- Closes the rear half of a machine cabinet's side opening and lets a fan's warm air out. 100 a year.
- Datum: the opening's lower corner at the hinge jamb, on the wall's outer face. The opening is 520 mm high; the next door begins 585 mm from the jamb.
- Two 6 mm pivot pins, top and bottom: 17 mm from the jamb, 11 mm deep.
- A pillar 20 mm deep stops the free edge. Its 30 N magnet holds the door at 571 mm across, 420 mm up.
- The next door, which locks, has notches 7 mm wide at 60 and 460 mm up, open inward from 8 mm deep; it must keep this door shut.
- Air duct 324 mm square, centred 286 mm across and 170 mm up, ending 8.5 mm deep against foam. The guarded fan, 250 mm across, stands 137 mm back.
- An M5 earth strap arrives at the hinge side, 110 mm up.
- Workshop dust, knocks, opening by hand.

The magnet needs a steel leaf, and 100 a year suits laser and press brake. I use 1.5 mm DC01, powder coated.

The leaf is 581 x 516 mm, which leaves 2 mm at jamb, top and bottom. All four edges fold in to 20 mm. This stiffens the sheet, meets the pillar and gives flanges for the pivots, whose holes are 6.5 mm.

The free flange has two 5 mm holes for clinch studs, 11 mm from the outer face. The studs lie in the next door's notches, so one lock keeps both doors shut. A third such hole in the hinge flange takes the earth stud.

The grille is six rings of slots, 314 mm across, cut in the same laser pass. Slots up to 12 mm wide, and a round eye of 20 mm in the middle, keep fingers from a fan 137 mm back. Bars 11 mm wide tie the rings together. About 340 cm² stays open, and a flat rim is left round it for the foam.

The model, in CadQuery:

```python
"""Left rear door. The origin is the middle of the leaf's outer face, 292.5 from the hinge jamb and 260 above the opening's lower edge.
x points to the hinge jamb, y up and z into the cabinet. DOOR_Y, DOOR_Z and GRILLE_AT are places along the cabinet and heights above the floor."""

import cadquery as cq

SHEET, BEND_R = 1.5, 1.5
DOOR_Z = (180, 700)
DOOR_T, DOOR_GAP = 20, 2
DOOR_PIVOT = (15, 11)  # from the hinged edge and from the outer face
DOOR_Y = (2, 586)  # the opening: split, rear jamb
PIVOT_D = 6
STUD = (5, 12)  # clinch studs, for catches and earth
CATCH_Y = 200  # from the door's middle
DOOR_EARTH_Y = -150
GRILLE_AT = (300, 350)
GRILLE_RINGS = [(157, 12, 8), (131, 12, 4), (105, 12, 4), (79, 11, 8), (55, 10, 8), (33, 8, 4)]  # outer radius, slot width, slots
GRILLE_BAR, GRILLE_EYE = 11, 20


def folded(plane, across, depth, length, t=SHEET, r=BEND_R):
    """A sheet on z = 0 with two opposite edges folded up."""
    a, outside = across / 2, r + t
    return (
        cq.Workplane(plane)
        .moveTo(-a, depth)
        .lineTo(-a, outside)
        .tangentArcPoint((outside, -outside))
        .lineTo(a - outside, 0)
        .tangentArcPoint((outside, outside))
        .lineTo(a, depth)
        .lineTo(a - t, depth)
        .lineTo(a - t, outside)
        .tangentArcPoint((-r, -r))
        .lineTo(-a + outside, t)
        .tangentArcPoint((-r, r))
        .lineTo(-a + t, depth)
        .close()
        .extrude(length / 2, both=True)
    )


def tray(w, h, depth, t=SHEET, r=BEND_R):
    """A sheet w by h on z = 0 with all four edges folded up."""
    corner = r + t + 0.5
    return folded("XZ", w, depth, h - 2 * corner, t, r).union(folded("YZ", h, depth, w - 2 * corner, t, r))


DOOR_H = DOOR_Z[1] - DOOR_Z[0] - 2 * DOOR_GAP
DOOR_MID = sum(DOOR_Z) / 2
EDGES = (DOOR_Y[1] - DOOR_GAP, DOOR_Y[0] + DOOR_GAP / 2)  # hinged, free
WIDTH = EDGES[0] - EDGES[1]


def door_x(y):
    """Where a place along the cabinet lies across this door."""
    return y - sum(EDGES) / 2


def grille():
    slots = cq.Workplane("XY").circle(GRILLE_EYE / 2).extrude(SHEET)
    for outer, width, count in GRILLE_RINGS:
        ring = cq.Workplane("XY").circle(outer).circle(outer - width).extrude(SHEET)
        bar = cq.Workplane("XY").box(2 * outer + 2, GRILLE_BAR, 4 * SHEET)
        for i in range(count // 2):
            ring = ring.cut(bar.rotate((0, 0, 0), (0, 0, 1), i * 360 / count))
        slots = slots.union(ring)
    return slots


pivots = (
    cq.Workplane("XZ", origin=(door_x(EDGES[0] - DOOR_PIVOT[0]), 0, DOOR_PIVOT[1]))
    .circle((PIVOT_D + 0.5) / 2)
    .extrude(DOOR_H, both=True)
)
flanges = cq.Workplane("YZ", origin=(0, 0, DOOR_PIVOT[1]))
earth = flanges.center(DOOR_EARTH_Y, 0).circle(STUD[0] / 2).extrude(WIDTH)
catches = (
    cq.Workplane("YZ", origin=(0, 0, DOOR_PIVOT[1]))
    .pushPoints([(-CATCH_Y, 0), (CATCH_Y, 0)])
    .circle(STUD[0] / 2)
    .extrude(-WIDTH)
)

result = (
    tray(WIDTH, DOOR_H, DOOR_T)
    .cut(pivots)
    .cut(earth)
    .cut(catches)
    .cut(grille().translate((door_x(GRILLE_AT[0]), GRILLE_AT[1] - DOOR_MID, 0)))
)
```
